- Job: one of two pins on which a robot's balancer case swings between the arms of a fork.
- Depths run inward from the outer face of the fork's arm.
- Fork arm: 42 mm thick, bored 60 mm, with four M8 threads on a 76 mm circle in its outer face.
- Case: its boss begins at 46.5 mm. A needle bearing without an inner ring, for a 45 mm shaft, lies at 47 to 65 mm; behind it is free room to 71 mm.
- A bronze thrust washer, 45 x 59 x 2, goes between pin and boss. The case may float 0.2 mm on each side.
- Load: 14.5 kN across the pin, swinging through about 37°. The springs push the case forward, toward the robot's arm, so it bears on the pin's rear.
- Fresh grease must reach the bearing with the pin in place.
- The pin goes in from outside. 8,000 a year.

Needles run straight on the pin, so it is turned from 16MnCr5, case-hardened and ground. The race is 45 mm and ends level with the bearing at 65 mm. It is ground to the 45 h6 that the bearing needs, 44.984 to 45 mm, and the program draws the middle of that, 44.992 mm. With the 0.04 mm of play that the body has in its bore, it would be 44.96 mm, which is 0.024 mm too small.

A 60 mm body fills the fork's bore. It ends in a shoulder at 44.3 mm, where the 2 mm washer leaves the 0.2 mm of float. This way the pins locate the case, and the fork's inner faces need no machining.

No wheel can grind a race right into a sharp corner at the shoulder, and the washer leaves only 0.1 mm round the race for a radius. So a neck 44.4 mm across and 2.5 mm wide is turned beside the shoulder before hardening; it ends at 46.8 mm, short of the bearing. The washer may hang 0.4 mm low on the neck, and still goes through the fork's 60 mm bore with the pin.

The load acts 11.7 mm from the shoulder. That is 170 N m, or 19 MPa in the 45 mm section and 20 MPa in the neck, so contact with the needles governs and not bending.

A head 92 mm across and 10 mm thick takes the four M8 screws and stops the pin at its depth. Grease enters through an M10 x 1 thread in the head, runs down a 9 mm hole and leaves by a 4 mm cross hole in the middle of the bearing. That hole must face forward, where the race is unloaded. The four screws would also take the pin with the hole under the load, and a plain head wouldn't show where the hole is. So a spot is drilled in the head on that side, with the cross hole's 4 mm drill: the pin goes in with the spot toward the robot's arm.

CAD program (OpenSCAD, mm):

```openscad
// Trunnion pin. z points outward from the outer face of the fork's arm, so depths are negative; x points forward, to the unloaded side.

$fn = 96;

SLIP = 0.04;
LEAD_IN = 0.5;
CLEARANCE = 9;  // M8
DRILL_POINT = 0.3;  // of the diameter
eps = 0.5;

CAN_SIDE = 149.5;
FORK_OUTSIDE = 196;
TRUNNION_D = 45;
TRUNNION_BODY = 60;
TRUNNION_PCD = 76;
TRUNNION_HEAD = 10;
TRUNNION_HEAD_D = 92;
TRUNNION_END = -65;
THRUST_WASHER = 2;  // thickness
SIDE_PLAY = 0.2;
TRUNNION_SHOULDER = CAN_SIDE + SIDE_PLAY + THRUST_WASHER - FORK_OUTSIDE;
RACE_FIT = 0.008;  // off the race's diameter: the middle of h6
TRUNNION_NECK = [44.4, 2.5];  // diameter and width: the wheel that grinds the race runs out in it

// A drilled hole with its drill point, down from the origin.
module drilled(d, depth) {
    rotate_extrude()
        polygon([
            [0, eps],
            [0, -depth - DRILL_POINT * d],
            [d / 2, -depth],
            [d / 2, eps]
        ]);
}

module tapped(size, thread, depth, pitch) {
    drilled(size - pitch, depth);
    translate([0, 0, -thread])
        cylinder(d = size, h = thread + eps);
}

// The turned piece, with a lead-in on each outer corner.
module trunnion_pin() {
    race = (TRUNNION_D - RACE_FIT) / 2;
    neck = TRUNNION_NECK[0] / 2;
    body = (TRUNNION_BODY - SLIP) / 2;
    head = TRUNNION_HEAD_D / 2;

    rotate_extrude()
        polygon([
            [0, TRUNNION_END],
            [race - LEAD_IN, TRUNNION_END],
            [race, TRUNNION_END + LEAD_IN],
            [race, TRUNNION_SHOULDER - TRUNNION_NECK[1]],
            [neck, TRUNNION_SHOULDER - TRUNNION_NECK[1]],
            [neck, TRUNNION_SHOULDER],
            [body - LEAD_IN, TRUNNION_SHOULDER],
            [body, TRUNNION_SHOULDER + LEAD_IN],
            [body, 0],
            [head - LEAD_IN, 0],
            [head, LEAD_IN],
            [head, TRUNNION_HEAD - LEAD_IN],
            [head - LEAD_IN, TRUNNION_HEAD],
            [0, TRUNNION_HEAD]
        ]);
}

module grease_way() {
    // DIN 71412 nipple or DIN 906 plug: both seal on their taper thread
    translate([0, 0, TRUNNION_HEAD])
        tapped(10, 10, 68, pitch = 1);
    translate([TRUNNION_D / 2, 0, -56])
        rotate([0, 90, 0])
            drilled(4, 20);
}

module pin_holes() {
    for (angle = [45 : 90 : 315])
        rotate([0, 0, angle])
            translate([TRUNNION_PCD / 2, 0, TRUNNION_HEAD])
                drilled(CLEARANCE, TRUNNION_HEAD + 1);
}

// a spot in the head, on the cross hole's side
module mark() {
    translate([TRUNNION_PCD / 2, 0, TRUNNION_HEAD])
        drilled(4, 1);
}

difference() {
    trunnion_pin();
    pin_holes();
    grease_way();
    mark();
}
```
